A toy car's rubber track belt runs over two of these, 82.2 mm apart; a car has four, so 400,000 are made a year. Each sits on a gear's hexagon, 7 mm across flats and 10 long, whose root is the datum; the arm's face is at -2.9 mm. The belt runs on a 58 mm diameter from 1.9 to 17.9, and is 1.5 mm thick with ribs 3.2 mm high outside. It has 34 inner teeth, 1.8 high, 2.4 wide at the root and 1.0 at the tip.

A separate outer flange seats at 11.5 in the middle and at 18.1 on the rim, with a 51.2 mm pilot and a 2.2 mm keyway; one 2.3 mm screw holds both. The gear has 36 teeth, and both sprockets must agree in phase on any tooth or flat. Torque reaches 67 mN m, and the floor pushes with 25 N.

The belt must be stretched on from the side, so the sprocket has only its inner flange, 62 mm across. That covers the belt's 1.5 mm edge and stays 2.7 mm inside the ribs' tips, off the floor.

It has 36 grooves: one for each tooth of the gear, and six for each flat. However it is fitted, a groove stands in the same place, and the belt uses every second one. Each groove is 0.25 mm larger than the belt's tooth all round.

ABS is stiff enough, and the drum, grooves and flange draw straight out of the mould. The hub has a 7.2 mm hexagon socket with a 1.5 mm floor, which the screw clamps against the hexagon's end. A 1.3 mm web joins hub and drum. Six gussets stiffen it against the floor's push, and six 11.8 mm holes lighten it. A rib inside the drum enters the outer flange's keyway.

The part in build123d (millimetres):

```python
"""Sprocket. The drum with its inner flange.

z counts outward from the car's middle; the hexagon's root, the brief's datum, is at z = 51.4 (HEX_AT).
"""

import math
from build123d import *

WALL = 1.5
DRAFT, FINE_DRAFT = 1.0, 0.6
RUN = 0.2  # on the diameter, or endwise, between pieces that run
SCREW_HOLE = 2.6
HUB_TEETH = 36
BELT_AT = 53.3
BELT_WIDTH = 16
TOOTH_HEIGHT = 1.8
TOOTH_TIP = 1.0
TOOTH_ROOT = 2.4
GROOVES, GROOVE_PLAY = HUB_TEETH, 0.25
SEAT_R, FLANGE_R, FLANGE = 29, 31, 1.2
RIM_R = SEAT_R - 3  # inside the drum
SPROCKET_AT = BELT_AT - RUN - FLANGE
SPROCKET_END = BELT_AT + BELT_WIDTH + RUN
DISH_R, DISH_DEPTH, SPOKES = 25.4, 3.2, 6
DRUM_KEY = 2  # the rib that turns the outer flange
HEX, HEX_AT, HEX_LENGTH = 7, 51.4, 10


def lean(height, angle=DRAFT):
    return abs(height) * math.tan(math.radians(angle))


def rectangle(x0, x1, y0, y1):
    return [(x0, y0), (x1, y0), (x1, y1), (x0, y1)]


def outline(points, z, grow=0.0):
    """A counter-clockwise plan at the height z, moved outward by grow."""
    flat, spots = [Vector(p[0], p[1], z) for p in points], []
    for a, b, c in zip(flat[-1:] + flat, flat, flat[1:] + flat[:1]):
        m, n = ((q - p).normalized().cross(Vector(0, 0, 1)) for p, q in ((a, b), (b, c)))
        spots.append(b + (m + n) * (grow / max(1 + m.dot(n), 0.4)))
    corners, edges = [k for k, p in enumerate(points) if len(p) == 2], []
    for i, j in zip(corners, corners[1:] + [corners[0] + len(points)]):
        run = [spots[k % len(spots)] for k in range(i, j + 1)]
        edges.append(Edge.make_line(*run) if len(run) == 2 else Edge.make_spline(run))
    return Wire(edges)


def block(points, z0, z1, grow=0.0, draft=DRAFT):
    """A plan drawn from z0 to z1; it narrows toward z1 by the draft."""
    return Solid.make_loft([outline(points, z0, grow), outline(points, z1, grow - lean(z1 - z0, draft))], ruled=True)


def fin(points, x0, x1, draft=DRAFT):
    """A side view (y, z) drawn from x0 to x1; both sides lean in as they rise from z = 0."""
    sides = [Wire.make_polygon([(x + way * z * lean(1, draft), y, z) for y, z in points]) for x, way in ((x0, 1), (x1, -1))]
    return Solid.make_loft(sides, ruled=True)


class Post(BasePartObject):
    """A round boss or hole, d across at z0, that narrows toward z1 by the draft."""

    def __init__(self, d, z0, z1, draft=FINE_DRAFT, mode=Mode.ADD):
        plane = Plane((0, 0, z0), x_dir=(1, 0, 0), z_dir=(0, 0, z1 - z0))
        tip = d / 2 - lean(z1 - z0, draft)
        solid = Solid.make_cone(d / 2, tip, abs(z1 - z0), plane) if draft else Solid.make_cylinder(d / 2, abs(z1 - z0), plane)
        super().__init__(solid, mode=mode)


class Turned(BasePartObject):
    """A section of (radius, z) points revolved about z."""

    def __init__(self, points, mode=Mode.ADD):
        section = Plane.XZ * Face(outline(points, 0))
        super().__init__(Solid.revolve(section, 360, Axis.Z), mode=mode)


def belt_tooth(r, grow=0.0):
    """The section of a drive tooth whose root lies at x = r."""
    tip, root = TOOTH_TIP / 2 + grow, TOOTH_ROOT / 2 + grow
    return [(r - TOOTH_HEIGHT - grow, -tip), (r, -root), (r + 0.5, -root), (r + 0.5, root), (r, root), (r - TOOTH_HEIGHT - grow, tip)]


web = SPROCKET_AT + DISH_DEPTH
mouth, floor, face = HEX_AT + RUN, HEX_AT + HEX_LENGTH, SPROCKET_AT + FLANGE
with BuildPart() as sprocket:
    Turned([(DISH_R, SPROCKET_AT), (FLANGE_R - 0.3, SPROCKET_AT), (FLANGE_R, SPROCKET_AT + 0.3), (FLANGE_R, face), (SEAT_R + 0.04, face),
            (SEAT_R - 0.12, SPROCKET_END - 0.4), (SEAT_R - 0.4, SPROCKET_END), (RIM_R, SPROCKET_END),
            (RIM_R - 0.15, web + 1.3), (0, web + 1.3), (0, web), (DISH_R - 0.2, web)])
    # Grooves for the belt's teeth, the flange's key, and lightening holes
    with PolarLocations(0, GROOVES):
        add(block(belt_tooth(SEAT_R, GROOVE_PLAY), face, SPROCKET_END + 1, 0, -FINE_DRAFT), mode=Mode.SUBTRACT)
    add(block(rectangle(RIM_R - 1.4, RIM_R + 0.5, -DRUM_KEY / 2, DRUM_KEY / 2), web + 1, SPROCKET_END, 0.1, FINE_DRAFT))
    with PolarLocations(14.4, SPOKES, 30):
        Post(11.8, web, web + 1.3, -DRAFT, Mode.SUBTRACT)
    with PolarLocations(0, SPOKES):
        add(block(rectangle(5, DISH_R + 0.3, -0.6, 0.6), web + 0.1, SPROCKET_AT + 0.6))
    with PolarLocations(0, SPOKES // 2, 90):
        add(block(rectangle(22.2, 23.8, -2.6, 2.6), web + 0.1, SPROCKET_AT + 0.3, draft=3))
    # Hub with gussets and a hexagon socket, whose floor the screw clamps on the hub gear's end
    Post(HEX + 4.6, web + 0.1, mouth, 1)
    Post(HEX + 4.6, web + 1, floor + WALL, 1)
    with PolarLocations(0, SPOKES, -90), Locations((0, 0, web + 1)):
        add(fin([(5, 0), (23.5, 0), (23.4, 0.8), (8, 6.2), (5, 6.2)], -0.6, 0.6, FINE_DRAFT))
    with BuildSketch(Plane.XY.offset(mouth)):
        RegularPolygon((HEX + RUN) / 2, 6, major_radius=False)
    extrude(amount=floor - mouth, taper=FINE_DRAFT, mode=Mode.SUBTRACT)
    Post(HEX + 1, mouth, mouth + 0.5, 45, Mode.SUBTRACT)
    Post(SCREW_HOLE, floor - 1, floor + 2, 0, Mode.SUBTRACT)

result = sprocket.part
```
